This fixed axle carries the front belt wheel of an underwater crawler in its fork. We build 120 a year.

Count from one end. The fork's cheeks are 72 mm apart, inside to inside, and the axle is clamped between them by an M10 bolt through each. The wheel is 70 mm wide and centred. Its two 6204 bearings, bore 20 mm and 14 wide, sit from 11 to 25 mm and from 47 to 61 mm, and need something to stop their inner rings moving toward each other. Outboard of each, a 10 bar pressure seal runs directly on the axle at 20 mm diameter.

Grease arrives through the bolt at the outer end and must reach the space between the bearings, with no way out at the inner end. The belt can load the wheel with 6.2 kN. The water is gritty.

Seal lips in gritty water need a hard, smooth surface that doesn't rust. So the axle is stainless 420, turned, hardened and ground.

It is 72 mm long to be clamped face to face with the cheeks. The 20 mm journals run 25 mm in from each end and carry both seal and bearing. Between them a 25 mm collar, 22 mm long, stops the inner rings.

Both ends are tapped M10, 20 mm deep. From the outer end a 5 mm hole goes on to just past the middle, where a 3 mm cross hole lets grease out between the bearings. About 5 mm of solid steel remains between it and the inner end's tapped hole.

Each bearing puts 3.1 kN on the axle 18 mm from its end, 56 N m. With the thread's 10 mm taken out, the journal has 736 mm³, so the stress is 76 MPa.

The model, in build123d:

```python
"""Idler axle."""

import math
from build123d import *

IDLER_W = 70
BEARING_BORE = 20
BEARING_SEAT = 24
GREASE_WAY = 3
BEAM_W = 100
BEAM_T = 5
FORK_T = 8
FORK_PLAY = 1
PITCH = {3: 0.5, 4: 0.7, 5: 0.8, 6: 1, 8: 1.25, 10: 1.5, 12: 1.75, 16: 2, 18: 1.5, 22: 1.5, 26: 1.5}
CUT = Mode.SUBTRACT
UP = (Align.CENTER, Align.CENTER, Align.MIN)
Z = Vector(0, 0, 1)
BEAM_INSIDE = BEAM_W - 2 * BEAM_T
FORK_INSIDE = BEAM_INSIDE - 2 * (FORK_T + FORK_PLAY)


def rod(d, start, end, mode=Mode.ADD):
    """A cylinder between two points."""
    way = Vector(end) - Vector(start)
    with Locations(Plane(Vector(start), z_dir=way)):
        Cylinder(d / 2, way.length, align=UP, mode=mode)


def spin(points, plane=Plane.XY, mode=Mode.ADD):
    """Revolves (diameter, z) points about the plane's normal."""
    with BuildSketch(Plane(plane.origin, plane.x_dir, -plane.y_dir)) as section:
        Polygon(*[(d / 2, z) for d, z in points], align=None)
    revolve(section.sketch, Axis(plane.origin, plane.z_dir), mode=mode)


def point_of(d):
    """Height of a 118 degree drill point."""
    return d / 2 / math.tan(math.radians(59))


def drilled(d, at, way, depth):
    spin([(0, 0), (d, 0), (d, depth), (0, depth + point_of(d))], Plane(Vector(at), z_dir=way), CUT)


def core_of(d):
    """Tap drill."""
    return round(d - PITCH[d] + 0.01, 1)


def tapped(d, at, way, depth, run_out=3):
    """A blind thread, drilled run_out pitches deeper."""
    core, deep = core_of(d), depth + run_out * PITCH[d]
    spin([(0, 0), (d, 0), (d, depth), (core, depth), (core, deep), (0, deep + point_of(core))], Plane(Vector(at), z_dir=way), CUT)


def stepped(steps, chamfer=0.5, inside=False):
    """(diameter, z) points of a turned outline from z = 0; steps are (diameter, end), and outer corners are chamfered."""
    points, start, sign = [], 0, 1 if inside else -1
    for k, (d, end) in enumerate(steps):
        free = [j in (-1, len(steps)) or sign * (steps[j][0] - d) > 3 * chamfer for j in (k - 1, k + 1)]
        points += [(d + 2 * sign * chamfer, start), (d, start + chamfer)] if free[0] else [(d, start)]
        points += [(d, end - chamfer), (d + 2 * sign * chamfer, end)] if free[1] else [(d, end)]
        start = end
    return points


def turned(shape):
    """A turned body from its outside and its bore, if it has one."""
    outside, bore = shape
    spin(outside + (bore or [(0, 0), (0, outside[-1][1])])[::-1])


AXLE_THREAD, AXLE_COLLAR, AXLE_WAY = 20, 25, 5


def axle_shape(length, wheel):
    journal = (length - wheel) / 2 + BEARING_SEAT
    return stepped([(BEARING_BORE, journal), (AXLE_COLLAR, length - journal), (BEARING_BORE, length)], 0.8), None


IDLER_AXLE = axle_shape(FORK_INSIDE, IDLER_W)
shape = IDLER_AXLE

length = shape[0][-1][1]
with BuildPart() as bar:
    turned(shape)
    tapped(10, (0, 0, 0), Z, AXLE_THREAD)
    tapped(10, Z * length, -Z, AXLE_THREAD)
    drilled(AXLE_WAY, Z * length, -Z, length / 2 + 2)
    rod(GREASE_WAY, Z * length / 2, (BEARING_BORE, 0, length / 2), CUT)

result = bar.part
```
